- Holds the motor and gears that turn a robot vacuum's floor roller, and is fixed to the roller's housing. One per robot, 200,000 a year.
- Datum: roller axis; z = 0 at the face that the motor seats on, positive toward the gears; x toward the motor.
- Motor: at x 35.8, boss 10 mm, two M2.5 screws at y ±8, mass 75 g, up to 30 mN m.
- Double gear: on a 2 mm pin at x 21.8, tip radius 11.4 mm, underside at z 3. An idler at x 12.6 hangs from the cover.
- Output gear: in a ball bearing 12 x 18 x 4 mm between z -1.5 and 2.5.
- Housing: slot 21.2 mm wide round the roller axis, its wall from z -1 to -2.8. Screws at x 20, y ±17.5.
- Cover: seats at z 12.
- Fine dust; roller torque up to 0.15 N m.

Motor, double gear and roller keep their distances only if one piece locates them all. An ABS moulding does that for loads this small. The idler alone takes its place from the cover.

The floor is 2 mm thick. A 10.1 mm hole centres the motor's boss, with two 2.8 mm holes for its screws. The wall, also about 2 mm, follows the gears at 11.9 mm radius, which clears the largest by about half a millimetre.

The bearing sits in a 17.94 mm seat inside a 21 mm boss. The outside of that boss reaches to z -2.5 and is the pilot in the housing's slot, so roller and gear share one centre. A rim at its end stops the bearing.

The double gear's pin is pressed into a 1.975 mm bore. Two ears take the housing's screws, and four bosses take the cover's.

The part in CadQuery (millimetres):

```python
"""Roller case."""

import math
import cadquery as cq

WALL = 2
DRAFT = 0.6  # degrees
SMALL_BOSS, SMALL_PILOT, SMALL_CLEAR = 4.8, 1.75, 2.5  # for 2.2 tapping screws
GRIP, PIN_GRIP = 0.06, 0.025  # interference of steel in plastic: bearings, thin pins
LAND = 1.4  # the part of a deep seat that has no draft
SHIFT = 0.3
MODULES = (0.5, 0.6, 0.8)
PINION_TEETH = 12
FIRST_TEETH = 44
IDLER_TEETH = 18
ROLLER_TEETH = 24
FIRST_STAGE = MODULES[0] * (PINION_TEETH + FIRST_TEETH) / 2
ROLLER_STAGE = MODULES[1] * (IDLER_TEETH + ROLLER_TEETH) / 2
IDLER_STAGE = MODULES[1] * ((PINION_TEETH + IDLER_TEETH) / 2 + SHIFT)
ROLLER_SPAN = ROLLER_STAGE + IDLER_STAGE + FIRST_STAGE
PLANES = (3, 6.5, 11)  # gear levels above the motor's face; only the first is used here, the double gear's underside
ROLLER_CASE_DEPTH = 12
MOTOR_BOSS = 10
MOTOR_SCREW = 8
GEAR_PIN, PIN_FLOOR = 2, 0.5
ROLLER_CASE_SCREWS, ROLLER_EARS = ((-4.9, 13.5), (-4.9, -13.5), (34, 14.4), (34, -14.4)), ((20, 17.5), (20, -17.5))


def at(r, angle, centre=(0, 0)):
    return centre[0] + r * math.cos(math.radians(angle)), centre[1] + r * math.sin(math.radians(angle))


def lobe(a, ra, b, rb):
    """Two circles and the tangents between them."""
    way = math.degrees(math.atan2(b[1] - a[1], b[0] - a[0]))
    off = math.degrees(math.acos((ra - rb) / math.dist(a, b)))
    return (
        cq.Workplane("XY")
        .moveTo(*at(ra, way + off, a))
        .threePointArc(at(ra, way + 180, a), at(ra, way - off, a))
        .lineTo(*at(rb, way - off, b))
        .threePointArc(at(rb, way, b), at(rb, way + off, b))
        .close()
    )


def level(z, x=0):
    return cq.Workplane("XY", origin=(x, 0, z))


def seat(d, mouth, floor, x=0, lead=0.3, land=None):
    """A bore with a lead-in chamfer; with a land, it is parallel so far from its floor and drafted from there to its mouth."""
    way = math.copysign(1, floor - mouth)
    r = d / 2 + (lean(abs(floor - mouth) - lead - land) if land else 0)
    knee = [(d / 2, floor - way * land)] if land else []
    profile = [(0, mouth), (r + lead, mouth), (r, mouth + way * lead), *knee, (d / 2, floor), (0, floor)]
    return cq.Workplane("XZ", origin=(x, 0, 0)).polyline(profile).close().revolve(360, (0, 0, 0), (0, 1, 0))


def lean(height, draft=DRAFT):
    """What a wall loses to its draft over this height."""
    return height * math.tan(math.radians(draft))


ROLLER_ROOM = 11.7


def make_roller_case():
    depth, span = ROLLER_CASE_DEPTH, ROLLER_SPAN
    outer, inner = ROLLER_ROOM + 2.2, ROLLER_ROOM + 0.2

    # Floor, wall and screw bosses
    case = level(0, span / 2).slot2D(span + 2 * outer, 2 * outer).extrude(depth, taper=DRAFT)
    for ear in ROLLER_EARS:
        case = case.union(lobe(ear, 2.9, (ear[0], 0), 6).extrude(WALL))
    bosses = level(0).pushPoints(ROLLER_CASE_SCREWS).circle((SMALL_BOSS + 0.2) / 2).extrude(depth, taper=DRAFT)
    room = level(depth, span / 2).slot2D(span + 2 * inner, 2 * inner).extrude(WALL - depth, taper=DRAFT)
    pilots = level(depth).pushPoints(ROLLER_CASE_SCREWS).circle(SMALL_PILOT / 2).extrude(-depth, taper=0.5)
    case = case.union(bosses).cut(room).cut(pilots)

    # Motor seat under the floor
    motor_screws = level(0, span).pushPoints([(0, MOTOR_SCREW), (0, -MOTOR_SCREW)]).circle(2.8 / 2).extrude(WALL)
    case = case.cut(seat(MOTOR_BOSS + 0.1, 0, WALL, span)).cut(motor_screws)

    # A boss that takes a pressed pin and carries its gear
    x, top = ROLLER_STAGE + IDLER_STAGE, PLANES[0] - 0.2
    case = case.union(level(WALL, x).circle(4.6 / 2).extrude(top - WALL, taper=DRAFT))
    case = case.cut(seat(GEAR_PIN - PIN_GRIP, top, PIN_FLOOR, x, 0.2, GEAR_PIN))

    # seat of the 6701 bearing, and pilot in the housing
    case = case.union(level(0).circle(21 / 2).extrude(-2.5, taper=DRAFT))
    case = case.union(level(WALL).circle(20.6 / 2).extrude(2.5 - WALL, taper=5))
    case = case.cut(seat(18 - GRIP, 2.5, -1.5, land=LAND))
    case = case.cut(level(-1.5).circle(16.2 / 2).extrude(-1, taper=5))

    return case.cut(level(0).pushPoints(ROLLER_EARS).circle(SMALL_CLEAR / 2).extrude(WALL))


result = make_roller_case()
```
